- This shaft carries the lower sample face of a photometer up and down, to set the light path in 2.5 µm steps.
- Depths are below the top of the head plate, at a path of 1 mm. From there it moves 1 mm down and 1.5 mm up, without turning.
- On top: a ferrule of 3.17 mm, tapered to 2.87 mm at its lower end, which stands at 8.0 mm. Its 0.9 mm fibre lead leaves downward along the axis.
- Diaphragm: underside at 1 mm, never to be touched.
- Plain bush, 5 mm bore: 5.2 to 10.2 mm.
- Motor's turning nut, M5 x 0.5: 28.5 to 40.5 mm.
- Anti-rotation flag and its two nuts, M5 x 0.5: 46.0 to 54.7 mm.
- Load: 6 N downward at the top of the travel, from a spring at 3.8 N and 2.2 N of arm.
- Indoors, dry behind the diaphragm.
- 3,000 a year.

The fibre has to leave along the axis, so the lead screw is hollow. A 2.5 mm bore passes the 0.9 mm lead and leaves a ledge for the ferrule's 2.87 mm end. The socket above it is 4.8 mm deep, and its flat floor sets the height of the sample face. About 0.9 mm of wall remains, both round the socket and under the thread. That is ample for 6 N.

The shaft is 54 mm long. At the top of its travel it stays 0.7 mm below the diaphragm.

Its top 10 mm is turned to 4.96 mm, for 0.04 mm of play in the bush. The bush never reaches further than 8.5 mm from the top. The thread covers only the lower 32 mm, which serves the motor's nut over the whole travel and the flag's nuts below it.

No sample gets here, so I use 303 stainless, which turns and threads more easily than 316.

CAD program (OpenSCAD, mm):

```openscad
// Pedestal screw. The motor's hollow lead screw, M5 x 0.5, which carries the lower ferrule.
// Its top end lies at z = 0, which is 3.2 mm below the top of the head plate at a path of 1 mm.

$fn = 96;
eps = 0.01;

FACE_Z = 2;
FERRULE_L = 10;
FERRULE_SEAT = 3.2;
ROD_D = 5;
ROD_PLAY = 0.04;
ROD_TOP = -3.2;
ROD_L = 54;
ROD_JOURNAL = 10;
ROD_BORE = 2.5;
ROD_SOCKET = ROD_TOP - FACE_Z + FERRULE_L;

// A round of that size from z0 to z1.
module pin(d, z0, z1) {
    translate([0, 0, min(z0, z1)])
        cylinder(d = d, h = abs(z1 - z0));
}

// A reamed hole whose flat floor sets the ferrule's height.
module ferrule_seat(z0, z1) {
    pin(FERRULE_SEAT, z0, z1 + 0.5 * sign(z0 - z1));
    pin(FERRULE_SEAT - 0.2, z0, z1);
}

module turned(profile) {
    rotate_extrude()
        polygon(profile);
}

r = ROD_D / 2;
journal = (ROD_D - ROD_PLAY) / 2;

module rod() {
    difference() {
        turned([
            [0, 0], [journal - 0.2, 0], [journal, -0.2], [journal, -ROD_JOURNAL],
            [r, -ROD_JOURNAL], [r, 0.4 - ROD_L], [r - 0.4, -ROD_L], [0, -ROD_L]
        ]);
        pin(ROD_BORE, eps, -ROD_L - eps);
        ferrule_seat(eps, -ROD_SOCKET);
    }
}

rod();
```
